A hobby servo needs an upper housing that mounts it on a panel and steadies its gear train. Measure from the case centre, y toward the lead, z from the servo's underside (mm).

- Body below: seam z 24, 19.6 × 40.5 outside, lip 17.4 wide and 0.8 high.
- Panel face z 27.3; M3 screws on 48 × 10.
- Shaft, y 10.25: Ø5.91, in a bush Ø9 × 2 with its underside at z 35.3.
- Pins Ø1.5, held without play: y −1, top z 35.7; y −10, top z 36.3.
- Gears reach z 34.8. The one at y −1 is Ø14.6, with a Ø10.4 recess down to z 33.3. The shaft's own is Ø16.9, with its top at z 31.7.
- Stop the shaft 95° each way from +y against 0.355 N·m. Its nub is 2.4 wide, reaches 7 from the axis and spans z 31.7–34.1.
- Four 2 mm self-tapping screws at ±7.6, ±18.1, tips z 29.8.
- Label 14.4 × 9.8, glued on top at y −7.5.
- 200,000 a year, dry and dusty.

Flanges, bush seat, pin sockets and stops all belong to one ABS injection moulding. It parts at the underside of the flanges, and the outer walls draw away from there both ways.

The flanges are 2.2 mm thick, with a rib above each. Their slots, 5.3 × 4.2 mm on 9.8 × 48.5 centres, take the M3 pattern with room to shift.

The bush seat is Ø8.92, so a Ø9 bush grips by 0.08 mm. The pin sockets are Ø1.5 with 0.25 mm lead-ins, because both pins must find them blind. The socket at y −1 stands on a boss that reaches into the gear's recess, to z 33.4. That is 0.1 mm above the recess's floor and limits the gear's end play.

The stops start 5.2 mm from the shaft's axis and run into the side walls. The nub pushes with 0.355 / 0.0061 = 58 N on 1.8 × 1.6 mm, or 20 MPa. They are boxed, so that no wall in them exceeds 1.5 mm and sinks.

The part in CadQuery (millimetres):

```python
"""Top case."""

import math
import cadquery as cq

CASE_W = 19.6
CASE_L = 40.5
TOP_CORNER_R = 0.8
ROOF = 35.8
SEAM_HIGH = 24
DRAFT, BOSS_DRAFT, PIN_DRAFT = 0.55, 1, 0.6
WALL = 1.05
LEAD_IN = 0.3
ROOF_T = 1.1
CEILING = 35.3
EDGE_R = 0.5
SOFT_R = 0.25
INNER_R, INNER_RIB = 0.35, 1.2  # inside corners and ribs
SLOPE_FROM, SHOULDER = -1, 33.2
WEDGE_W, WEDGE_NOSE, WEDGE_FOOT, WEDGE_TOP, WEDGE_R, WEDGE_ANGLE = 16.4, -14.7, 32, 36.4, 1, 50
WEDGE_SPREAD, WEDGE_EDGE_R = 0.15, 0.2
WEDGE_RUN = 1 / math.tan(math.radians(WEDGE_ANGLE))
PAD_TOP, PAD_R = 37, 0.9
PAD_W, PAD_L, PAD_Y = 15.8, 11.4, -7.5
PLATE_W, PLATE_L, PLATE_Y = 16.8, 19.4, 9
BOSS_FOOT_D, BOSS_TOP_D, BOSS_TOP, SHAFT_HOLE = 13.6, 11.4, 38.5, 6.5
FLANGE_L, FLANGE_W, FLANGE_Z, FLANGE_T, FLANGE_R = 55, 18.6, 27.3, 2.2, 1.2
SLOT_L, SLOT_W, SLOT_PITCH_X, SLOT_PITCH_Y = 5.3, 4.2, 9.8, 48.5
RIB_W, RIB_H, RIB_ROOT, RIB_TIP = 1.3, 2.8, 20, 27
SCREW_X, SCREW_Y = 7.6, 18.1
PILOT_D = 1.55
POST_R = 2.1
SCREWS = [(sx * SCREW_X, sy * SCREW_Y) for sx in (-1, 1) for sy in (-1, 1)]
STAGE_1 = dict(module=0.3, pinion=10, wheel=50, angle=20, shift=0.38, face=0.9, backlash=0.06, favour=0)  # module 0.3 is the finest hob
STAGE_2 = dict(module=0.3, pinion=10, wheel=50, angle=20, shift=0.38, face=1.6, backlash=0.04, favour=0)
STAGE_3 = dict(module=0.4, pinion=10, wheel=35, angle=25, shift=0.3, face=2.6, backlash=0.04, favour=0.06)
STAGE_4 = dict(module=0.5, pinion=13, wheel=32, angle=25, shift=0.1, face=4.5, backlash=0.03, favour=-0.06)
OUT_Y = CASE_L / 2 - 10
MID_Y = OUT_Y - STAGE_4["module"] * (STAGE_4["pinion"] + STAGE_4["wheel"]) / 2
MOTOR_Y = MID_Y - STAGE_1["module"] * (STAGE_1["pinion"] + STAGE_1["wheel"]) / 2
THRUST_GAP, END_PLAY = 0.05, 0.1  # under each gear, and over the topmost of an axis
GEAR_GAP, STAGE_4_MESH = 0.45, 4  # between wheels that overlap, and the width that carries in the last stage
GEAR_1_Z = SEAM_HIGH + 0.3  # undersides
GEAR_2_Z = GEAR_1_Z + STAGE_1["face"] + GEAR_GAP
GEAR_3_Z = GEAR_2_Z + STAGE_2["face"] + GEAR_GAP
OUT_Z = GEAR_3_Z + STAGE_4_MESH - STAGE_4["face"]
TRAIN_TOP = OUT_Z + STAGE_4["face"] + GEAR_GAP + THRUST_GAP + STAGE_3["face"]
DISH_H = 1.5
RELIEF_D, RELIEF_TOP = 15.2, 35.2  # in the roof over gear 3
PIN_D = 1.5
PIN_HEADROOM = 0.1
ROOF_LEAD = 0.25
LONG_PIN_Z, LONG_PIN_L, SHORT_PIN_Z, SHORT_PIN_L = 22.5, 13.2, 26.5, 9.8
PIN_BOSS_D = 3.7
BUSH_D = 9
BUSH_H = 2
BUSH_GRIP = 0.08
STOP_ANGLE = 95
NUB_W = 2.4
STOP_W, STOP_FRONT, STOP_POCKET, STOP_FROM, STOP_GAP = 3.6, 1.5, 1.1, 5.2, 0.8


def level(z):
    """A workplane at height z, looking up."""
    return cq.Workplane("XY", origin=(0, 0, z))


def under(z):
    """A workplane at height z, looking down, with y as in the case."""
    return cq.Workplane(cq.Plane(origin=(0, 0, z), xDir=(-1, 0, 0), normal=(0, 0, -1)))


def rounded(width, length, radius):
    """A sketch of a rectangle with round corners."""
    return cq.Sketch().rect(width, length).vertices().fillet(radius)


def bore(diameter, z0, z1, mouths, lead=LEAD_IN, draft=0):
    """A cutter for a round hole from z0 to z1, with a lead-in at each height in mouths. With draft it narrows upward; diameter holds halfway."""
    lean = (z1 - z0) / 2 * math.tan(math.radians(draft))
    r0, r1 = diameter / 2 + lean, diameter / 2 - lean
    low = [(r0 + lead, z0), (r0, z0 + lead)] if z0 in mouths else [(r0, z0)]
    high = [(r1, z1 - lead), (r1 + lead, z1)] if z1 in mouths else [(r1, z1)]
    return cq.Workplane("XZ").polyline([(0, z0), *low, *high, (0, z1)]).close().revolve(360, (0, 0, 0), (0, 1, 0))


def roof_outline(body, shoulder):
    """The edges round a sloping roof that comes down to the height shoulder, without the crease across it."""
    return body.edges().filter(
        lambda e: e.BoundingBox().zmin > shoulder - INNER_R and math.hypot(e.Center().x, e.Center().y - SLOPE_FROM) > 1
    )


def gear_room():
    """The hollow of the top case."""
    room = level(SEAM_HIGH).rect(CASE_W - 2 * WALL, CASE_L - 2 * WALL).extrude(ROOF - ROOF_T - SEAM_HIGH, taper=DRAFT)
    slope = (
        cq.Workplane("YZ")
        .polyline([(-CASE_L / 2, SHOULDER - ROOF_T), (SLOPE_FROM, ROOF - ROOF_T), (-CASE_L / 2, ROOF - ROOF_T)])
        .close()
        .extrude(CASE_W, both=True)
    )
    room = roof_outline(room.cut(slope), SHOULDER - ROOF_T).fillet(INNER_R)
    nose, tail = WEDGE_NOSE + ROOF_T / 2, PLATE_Y + PLATE_L / 2 - ROOF_T
    loft_space = (
        cq.Workplane("YZ")
        .polyline([(nose - (CEILING - WEDGE_FOOT) * WEDGE_RUN, WEDGE_FOOT), (tail, WEDGE_FOOT), (tail, CEILING), (nose, CEILING)])
        .close()
        .extrude(PLATE_W / 2 - WALL, both=True)
    )
    room = room.union(loft_space).faces(">Z").edges().fillet(INNER_R)
    room = room.union(level(WEDGE_FOOT).center(0, MID_Y).circle(RELIEF_D / 2).extrude(RELIEF_TOP - WEDGE_FOOT))
    rise = ROOF - SEAM_HIGH
    post = cq.Workplane(obj=cq.Solid.makeCone(POST_R, POST_R + rise * math.tan(math.radians(PIN_DRAFT)), rise))
    for x, y in SCREWS:
        room = room.cut(post.translate((x, y, SEAM_HIGH)))
    return room


def flanges():
    """Both mounting flanges as one plate, with their four slots."""
    return (
        level(FLANGE_Z)
        .placeSketch(rounded(FLANGE_W, FLANGE_L, FLANGE_R))
        .extrude(FLANGE_T)
        .rarray(SLOT_PITCH_X, SLOT_PITCH_Y, 2, 2)
        .slot2D(SLOT_L, SLOT_W)
        .cutBlind(FLANGE_T)
        .faces(">Z")
        .edges()
        .fillet(SOFT_R)
    )


def wedge():
    """The level wedge for the label, with its slanted front."""
    foot_nose = WEDGE_NOSE - (WEDGE_TOP - WEDGE_FOOT) * WEDGE_RUN
    return (
        level(WEDGE_FOOT)
        .moveTo(0, (foot_nose + OUT_Y) / 2)
        .rect(WEDGE_W + 2 * WEDGE_SPREAD, OUT_Y - foot_nose)
        .workplane(offset=WEDGE_TOP - WEDGE_FOOT)
        .moveTo(0, (WEDGE_NOSE + OUT_Y) / 2)
        .rect(WEDGE_W, OUT_Y - WEDGE_NOSE)
        .loft(ruled=True)
        .edges()
        .filter(lambda e: e.Center().y < WEDGE_NOSE and WEDGE_FOOT + 1 < e.Center().z < WEDGE_TOP - 1)
        .fillet(WEDGE_R)
        .faces(">Z")
        .edges()
        .filter(lambda e: e.Center().y < OUT_Y - 1)
        .fillet(WEDGE_EDGE_R)
    )


flange_top, swell = FLANGE_Z + FLANGE_T, (FLANGE_Z - SEAM_HIGH) * math.tan(math.radians(DRAFT))

# Shell with its sloping roof
outline = rounded(CASE_W + 2 * swell, CASE_L + 2 * swell, TOP_CORNER_R + swell)
case = level(FLANGE_Z).placeSketch(outline).extrude(ROOF - FLANGE_Z, taper=BOSS_DRAFT)
case = case.union(under(FLANGE_Z).placeSketch(outline).extrude(FLANGE_Z - SEAM_HIGH, taper=DRAFT))
slope = (
    cq.Workplane("YZ")
    .polyline([(-CASE_L / 2, SHOULDER), (SLOPE_FROM, ROOF), (-CASE_L / 2, ROOF)])
    .close()
    .extrude(CASE_W, both=True)
)
case = roof_outline(case.cut(slope), SHOULDER).fillet(EDGE_R)
case = case.union(wedge())

# Label pad, shaft plate and shaft boss
for width, length, y in ((PAD_W, PAD_L, PAD_Y), (PLATE_W, PLATE_L, PLATE_Y)):
    pad = level(ROOF).center(0, y).placeSketch(rounded(width, length, PAD_R)).extrude(PAD_TOP - ROOF)
    case = case.union(pad.faces(">Z").edges().fillet(SOFT_R))
boss = cq.Workplane(obj=cq.Solid.makeCone(BOSS_FOOT_D / 2, BOSS_TOP_D / 2, BOSS_TOP - PAD_TOP))
case = case.union(boss.faces(">Z").edges().fillet(SOFT_R).translate((0, OUT_Y, PAD_TOP)))

# Flanges and their ribs
ribs = (
    cq.Workplane("YZ")
    .polyline([(-RIB_TIP, flange_top), (RIB_TIP, flange_top), (RIB_ROOT, flange_top + RIB_H), (-RIB_ROOT, flange_top + RIB_H)])
    .close()
    .extrude(RIB_W / 2, both=True)
)
case = case.union(flanges()).union(ribs)

# Gear room, screw pilots and the seat of the bushing
case = case.cut(gear_room())
for x, y in SCREWS:
    pilot = bore(PILOT_D, SEAM_HIGH, (ROOF if y > 0 else SHOULDER) - ROOF_T, [SEAM_HIGH], draft=PIN_DRAFT)
    case = case.cut(pilot.translate((x, y, 0)))
case = case.cut(bore(BUSH_D - BUSH_GRIP, CEILING, CEILING + BUSH_H, [CEILING]).translate((0, OUT_Y, 0)))
case = case.cut(bore(SHAFT_HOLE, CEILING, BOSS_TOP, []).translate((0, OUT_Y, 0)))

# Upper sockets of the pins, chamfered clear of the teeth
for y, gear_top, pin_top in ((MID_Y, TRAIN_TOP - DISH_H, LONG_PIN_Z + LONG_PIN_L), (MOTOR_Y, TRAIN_TOP, SHORT_PIN_Z + SHORT_PIN_L)):
    mouth = gear_top + END_PLAY
    socket = level(mouth).center(0, y).circle(PIN_BOSS_D / 2).extrude(CEILING - mouth).faces("<Z").edges().chamfer(INNER_R)
    case = case.union(socket)
    case = case.cut(bore(PIN_D, mouth, pin_top + PIN_HEADROOM, [mouth], ROOF_LEAD).translate((0, y, 0)))

# Boxed end stops for the nub of the output gear
stop_z, stop_l = OUT_Z + STAGE_4["face"] + STOP_GAP, CASE_W / 2 - WALL / 2 - STOP_FROM
stop = (
    level(stop_z)
    .moveTo(STOP_FROM, -NUB_W / 2 - STOP_W)
    .rect(stop_l, STOP_W, centered=False)
    .extrude(CEILING - stop_z)
    .moveTo(STOP_FROM + INNER_RIB, -NUB_W / 2 - STOP_FRONT - STOP_POCKET)
    .rect(stop_l, STOP_POCKET, centered=False)
    .cutBlind(CEILING - stop_z)
    .rotate((0, 0, 0), (0, 0, 1), 90 - STOP_ANGLE)
    .translate((0, OUT_Y, 0))
)
case = case.union(stop).union(stop.mirror("YZ"))

result = case
```
